In a robot forearm, this part carries the gearbox that tilts the wrist and ties it to the platform below. Taking the platform's seat as datum, the gearbox's nearest rail is a 6 mm square bar whose underside lies 33 mm up, with two M2 threads 7 mm either side of the middle; the platform has two holes for M2.5 screws from below, one under the rail's centreline and one 7 mm in front of it, and neighbours leave 13 mm to each side of the middle. The gearbox's shaft lies 62 mm above the seat, at right angles to the rail, and the part must hold the gearbox against 4.4 N m about that shaft, indoors, in two pieces a year.

The job is to join two screw patterns 33 mm apart and resist twist. For two pieces a year I sinter it in PA12 and use it as it comes.

The column is 9 mm wide and 13 mm deep, enough for both M2.5 inserts in its foot. At full torque it bends with 4400 / (13 × 9² / 6) = 25 MPa.

The rail's screws stand wider than the column, so the top spreads into a head 22 mm wide, 6 mm deep and 6 mm thick. The screw heads clear the column by 0.6 mm. This head is the weakest place. Tipping about its far edge, 18 mm from the pulled screw, the gearbox presses on that edge with 244 N, which acts 6.5 mm outside the column: 244 × 6.5 / 36 mm³ = 44 MPa. If that side yields, the rail tips about the column's edge instead, 11.5 mm from the screw, and pulls the screw with 383 N, 2.5 mm outside the column: 383 × 2.5 / 36 mm³ = 27 MPa. Sintered nylon bears about 48. A head 4 mm thick has only 16 mm³ and would see 99 and 60 MPa, so it would fail either way. The 6 mm head takes M2 × 12 screws, which fill the rail's threads. Even so, 44 of 48 MPa leaves little to spare, so the motor's current must stay limited.

CAD program (build123d, mm):

```python
"""Pitch post."""

from functools import cache
from build123d import *

Z = Vector(0, 0, 1)
SIDES = (-1, 1)
CLEAR = {1.6: 1.8, 2: 2.2, 2.5: 2.7, 3: 3.4}
MODULE = 1
WORM_D = 12
YAW_TEETH, WRIST_TEETH, FINGER_TEETH, MIDDLE_TEETH = 36, 40, 44, 38
BACKLASH = {YAW_TEETH: 0.2, WRIST_TEETH: 0.1, FINGER_TEETH: 0.2, MIDDLE_TEETH: 0.2}  # more where the housing is sintered
CENTRES = {teeth: (WORM_D + MODULE * teeth) / 2 for teeth in BACKLASH}
YAW_CENTRES, WRIST_CENTRES, FINGER_CENTRES, MIDDLE_CENTRES = CENTRES.values()
SPINE_HALF = 11
WRIST_Z = 102
PITCH_BOX_Y = 106
POST_HALF = 4.5
POST_FRONT = 81.5
POST_HEAD = 6
POST_SCREWS = (84.5, 91.5)
POST_SEAT = 40
POST_RAIL_SCREW = 7
RAIL = 6
RAIL_X = 14.5
BAR_LOW = WRIST_CENTRES + RAIL / 2


def frame(origin, z, x=None):
    return Location(Plane(origin, x_dir=x, z_dir=z))


def slab(xs, ys, zs, mode=Mode.ADD):
    """A box between two values on each axis."""
    with Locations((min(xs), min(ys), min(zs))):
        Box(*(abs(b - a) for a, b in (xs, ys, zs)), align=Align.MIN, mode=mode)


def bosses(points, along, d, length, mode=Mode.ADD):
    with Locations(*[frame(p, along) for p in points]):
        Cylinder(d / 2, length, align=(Align.CENTER, Align.CENTER, Align.MIN), mode=mode)


def bores(points, along, d, depth, lead=0):
    """Round holes from the points, with a lead-in chamfer at the mouth."""
    bosses(points, along, d, depth, Mode.SUBTRACT)
    if lead:
        with Locations(*[frame(p, along) for p in points]):
            Cone(d / 2 + lead, d / 2 - lead, 2 * lead, align=(Align.CENTER, Align.CENTER, Align.MIN), mode=Mode.SUBTRACT)


def insert_holes(points, along, d, depth):
    bores(points, along, d + 1, depth)


POST_BACK = PITCH_BOX_Y - RAIL_X + RAIL / 2
POST_TOP = WRIST_Z - BAR_LOW


@cache
def make_pitch_post():
    """Ties the pitch gearbox to the platform. The platform's seat lies at z = 40, the rail's centreline at y = 91.5; the front is toward -y."""
    with BuildPart() as post:
        slab((-POST_HALF, POST_HALF), (POST_FRONT, POST_BACK), (POST_SEAT, POST_TOP))
        slab((-SPINE_HALF, SPINE_HALF), (POST_BACK - RAIL, POST_BACK), (POST_TOP - POST_HEAD, POST_TOP))
        bores([(s * POST_RAIL_SCREW, POST_BACK - RAIL / 2, POST_TOP) for s in SIDES], -Z, CLEAR[2], POST_HEAD)
        insert_holes([(0, y, POST_SEAT) for y in POST_SCREWS], Z, 2.5, 6)
    return post.part


result = make_pitch_post()
```
